A telescopic shaft turns the tool of a picking robot, and this fork joins the shaft's sliding half to the cross of its upper universal joint, bending up to 45 degrees; 200 are needed a year. From the cross's centre, the cross has a block 18.6 mm wide with a 1.5 mm washer at each end and 6 mm pins, 38 mm over their ends, in closed needle bearings 10 mm across and 9 mm long, while the shaft ends in a 12 mm stub, 10.5 mm long, whose shoulder lies 32 mm away and which has a 4 mm cross hole at 26.5 mm. The mating fork's ears reach 20.5 mm sideways and 8 mm toward this part's hub. The drive puts up to 16 N m into the joint, of which a bend of 45 degrees makes as much as 16 / 0.707 = 22.6 N m on this fork. It also passes 3.8 kN along the shaft if the robot stalls against the shaft's end stop.

The fork swings with the shaft at every pick, so it is 7075-T6 aluminium, turned first and then milled to its ears.

The gap between the ears is 22 mm: 18.6 for the block, 3 for the washers and 0.4 of play, so the cross never binds. Each ear is 9.5 mm thick and takes its 9 mm needle bearing in a 9.98 mm press bore. In a stall an ear carries 1.9 kN, or 1900 / (10 x 9) = 21 MPa under the bearing.

At 45 degrees the mating ears dip (20.5 + 8) x 0.707 = 20.2 mm toward the hub. The throat is 21 mm deep, which leaves 0.8 mm and an 11 mm long hub for the stub.

The hub is slit by 1.5 mm and clamped by an M5 screw, so there is no backlash. Friction holds about 24 N m, just over the 22.6 N m of the fully bent joint, or 24 / 0.006 = 4.0 kN along the shaft. A 4 mm pin through hub and stub sets the fork's angle and backs the clamp up, since friction alone would not hold both loads at once.

The model, in FreeCAD:

```python
"""Spline yoke."""

import math
import FreeCAD as App
import Part
from FreeCAD import Vector

LEAD = 0.5  # lead-in chamfers
YOKE_D, YOKE_BASE_D, YOKE_THROAT, YOKE_L, YOKE_CONE_Z = 41, 32, 21, 32, -8
YOKE_GAP, YOKE_EYE_R, YOKE_NECK, YOKE_BLEND_R = 22, 8, 13, 6.5
SLIT_W, PINCH_SCREW, PINCH_SPOT_D = 1.5, (5, 11), 9  # the hub is slit, and an M5 screw clamps it: 24 N m by friction on the 12 mm stub
SPLINE_STUB_D = 12
YOKE_PIN_D = 4
NEEDLE_D = 10
NEEDLE_PRESS = 0.02
CLEAR = {3: 3.4, 4: 4.5, 5: 5.5, 6: 6.6, 8: 9, 10: 11}
YOKE_PIN_Z = (YOKE_THROAT + YOKE_L) / 2
X, Z = Vector(1, 0, 0), Vector(0, 0, 1)


def revolved(corners):
    """A body of revolution about z from its half section (radius, z)."""
    points = [Vector(0, r, z) for r, z in corners]
    face = Part.Face(Part.makePolygon(points + points[:1]))
    return face.revolve(Vector(0, 0, 0), Z, 360)


def yoke_section(length):
    # the top stands clear of the eyes, which yoke_side rounds
    return [(YOKE_BASE_D / 2 - 1, -length), (YOKE_BASE_D / 2, 1 - length), (YOKE_BASE_D / 2, -YOKE_THROAT), (YOKE_D / 2, YOKE_CONE_Z), (YOKE_D / 2, YOKE_EYE_R + 1)]


def yoke_side():
    """What is left of a yoke, seen along its pins."""
    def at(y, z):
        return Vector(-YOKE_D, y, z)

    r = YOKE_BLEND_R
    neck = YOKE_NECK / 2
    blend_y = neck + r
    eye_z = -math.sqrt((YOKE_EYE_R + r) ** 2 - blend_y ** 2)  # centre of the blend under the eye
    base_z = -YOKE_THROAT + r  # centre of the blend at the throat
    k = YOKE_EYE_R / (YOKE_EYE_R + r)
    eye_mid = (math.atan2(-eye_z, -blend_y) + math.pi) / 2
    base_mid = math.radians(225)

    def flank(s):
        """One side of the outline, from the eye down."""
        return [
            Part.Arc(at(s * k * blend_y, k * eye_z),
                     at(s * (blend_y + r * math.cos(eye_mid)), eye_z + r * math.sin(eye_mid)),
                     at(s * neck, eye_z)).toShape(),
            Part.LineSegment(at(s * neck, eye_z), at(s * neck, base_z)).toShape(),
            Part.Arc(at(s * neck, base_z),
                     at(s * (blend_y + r * math.cos(base_mid)), base_z + r * math.sin(base_mid)),
                     at(s * blend_y, -YOKE_THROAT)).toShape(),
            Part.LineSegment(at(s * blend_y, -YOKE_THROAT), at(s * YOKE_D, -YOKE_THROAT)).toShape(),
            Part.LineSegment(at(s * YOKE_D, -YOKE_THROAT), at(s * YOKE_D, -2 * YOKE_L)).toShape(),
        ]

    eye = Part.Arc(at(-k * blend_y, k * eye_z), at(0, YOKE_EYE_R), at(k * blend_y, k * eye_z)).toShape()
    bottom = Part.LineSegment(at(YOKE_D, -2 * YOKE_L), at(-YOKE_D, -2 * YOKE_L)).toShape()
    return Part.Face(Part.Wire([eye, *flank(1), bottom, *reversed(flank(-1))]))


def pinch_place(length):
    """Under the head of a hub's clamp screw, which lies along x, across the slit."""
    return Vector(*PINCH_SCREW, -(YOKE_THROAT + length) / 2)


def fork(length, bore):
    yoke = revolved([(0, -length), *yoke_section(length), (0, YOKE_EYE_R + 1)])
    yoke = yoke.common(yoke_side().extrude(Vector(2 * YOKE_D, 0, 0)))
    yoke = yoke.cut(Part.makeCylinder((NEEDLE_D - NEEDLE_PRESS) / 2, 2 * YOKE_D, Vector(-YOKE_D, 0, 0), X))
    yoke = yoke.cut(Part.makeBox(YOKE_GAP, YOKE_D, YOKE_D, Vector(-YOKE_GAP / 2, -YOKE_D / 2, -YOKE_THROAT)))
    yoke = yoke.cut(revolved([(0, -length), (bore / 2 + LEAD, -length), (bore / 2, LEAD - length), (bore / 2, 0), (0, 0)]))
    yoke = yoke.cut(Part.makeBox(SLIT_W, YOKE_D, length, Vector(-SLIT_W / 2, 0, -length)))
    place = pinch_place(length)
    yoke = yoke.cut(Part.makeCylinder(PINCH_SPOT_D / 2, YOKE_D, place, X))
    yoke = yoke.cut(Part.makeCylinder(CLEAR[5] / 2, PINCH_SCREW[0], place - X * PINCH_SCREW[0], X))
    yoke = yoke.cut(Part.makeCylinder(2.5, YOKE_D, place - X * YOKE_D, X))
    return yoke


bore = SPLINE_STUB_D

yoke = fork(YOKE_L, bore)
yoke = yoke.cut(Part.makeCylinder(YOKE_PIN_D / 2, 2 * YOKE_D, Vector(-YOKE_D, 0, -YOKE_PIN_Z), X))

result = yoke.removeSplitter()
Part.show(result)
```
